Design the plate that ties a flight of boarding steps to a submarine's cabin ring. From the cabin's vertical axis, x aft, the ring's flat top runs from radius 722 to 790 mm and offers four M10 threads on radius 765, at 7.5° and 22.5° to each side of the x axis. A clear dome of about 718 mm radius rises inside it and must not be touched. The plate fits between the steps' two sides, which are welded to its edges. Aft of x = 722 the sides run on down past it, outside the ring; forward of that they stop 4 mm above the ring's top. Their inner faces have half-widths of 405 mm at x = 650, 336 at x = 812 and 262 at x = 975. A person of 1 kN may stand on the top step's front edge, at x = 385. The plate is often wet with sea water. Yearly need: six.

The load hangs far forward of the ring, so the plate must spread it over all four screws. Tipping about its front corners at x = 650 gives 1 kN × 265 mm = 265 N m. Shared by distance, the two screws nearest the middle line take about 1 kN each, which is little for M10.

I laser-cut the plate from 10 mm 5052, which welds to the steps' sides and resists sea water. Its side edges follow the curve of those sides, for a close weld from x = 650 to 975. The front is cut to a radius of 732 mm, about 14 mm clear of the dome, and leaves a corner on each side that bears on the ring well forward.

The screw holes are 11 mm, which takes up the welded steps' scatter. Edges are broken by 0.3 mm.

The part in build123d (millimetres):

```python
"""Step foot."""

import math
from functools import cache
from build123d import *

def sin(a):
    return math.sin(math.radians(a))


def cos(a):
    return math.cos(math.radians(a))


def polar(r, a):
    return r * cos(a), r * sin(a)


CLEAR = {3: 3.4, 4: 4.5, 5: 5.5, 6: 6.6, 8: 9, 10: 11, 12: 13.5, 16: 17.5}
EDGE_BREAK = 0.3  # brushed along the plate's outline, as it is too large to tumble
SIDES = (-1, 1)  # port and starboard, or fore and aft
CHEEK_R, CHEEK_CENTRE, CHEEK_AXIS = 830, (430, 400, 1460), (0.89, 0.36, 0.29)  # the port cheek's inner face
FOOT_T, FOOT_X, FOOT_BOLTS = 10, 975, [polar(765, a) for a in (-22.5, -7.5, 7.5, 22.5)]
SPHERE_R = 720
SPHERE_Z = 1340
RING_H = 52
RING_TOP = SPHERE_Z + RING_H


def cutter(*corners):
    """The room that a drill leaves: (r, z) corners turned about z."""
    return Solid.revolve(Face(Wire.make_polygon([(r, 0, z) for r, z in corners])), 360, Axis.Z)


def sink(tool, points, plane):
    add([plane.location * Pos(*p) * tool for p in points], mode=Mode.SUBTRACT)


def holes(d, points, plane=Plane.XY, depth=None):
    """Holes from the plane into the piece: right through, or to a depth with the drill's point."""
    if depth is None:
        sink(cutter((0, 4000), (d / 2, 4000), (d / 2, -4000), (0, -4000)), points, plane)
    else:
        sink(cutter((0, 0), (d / 2, 0), (d / 2, -depth), (0, -depth - 0.3 * d)), points, plane)


def break_edges(plate):
    """Chamfers all edges of a plate's two faces."""
    chamfer([edge for face in plate.faces().sort_by(SortBy.AREA)[-2:] for edge in face.edges()], EDGE_BREAK)


def on_cheek(x, z, radius=CHEEK_R):
    """The point of the port cheek's inner face that is seen at x, z from the side."""
    axis = Vector(CHEEK_AXIS).normalized()
    p, q = (Vector(x, 0, z) - Vector(CHEEK_CENTRE)).cross(axis), Vector(0, -1, 0).cross(axis)
    return Vector(x, (p.dot(q) - math.sqrt(p.dot(q) ** 2 - q.dot(q) * (p.dot(p) - radius**2))) / q.dot(q), z)


def between_cheeks(x0, x1, z0, z1):
    """The plan of a level plate that fits between the cheeks."""
    edge = [(x, round(max(on_cheek(x, z).Y for z in (z0, z1)), 1) + 0.1) for x in (x0, (x0 + x1) / 2, x1)]
    with BuildSketch() as plan:
        with BuildLine():
            for side in SIDES:
                ThreePointArc(*[(x, side * y) for x, y in edge])
            for x, y in (edge[0], edge[2]):
                Line((x, y), (x, -y))
        make_face()
    return plan.sketch


@cache
def make_step_foot():
    with BuildPart() as foot:
        extrude(between_cheeks(650, FOOT_X, RING_TOP, RING_TOP + FOOT_T), FOOT_T)
        holes(2 * SPHERE_R + 24, [(0, 0)])
        break_edges(foot)
        holes(CLEAR[10], FOOT_BOLTS)
    return foot.part


result = make_step_foot()
```
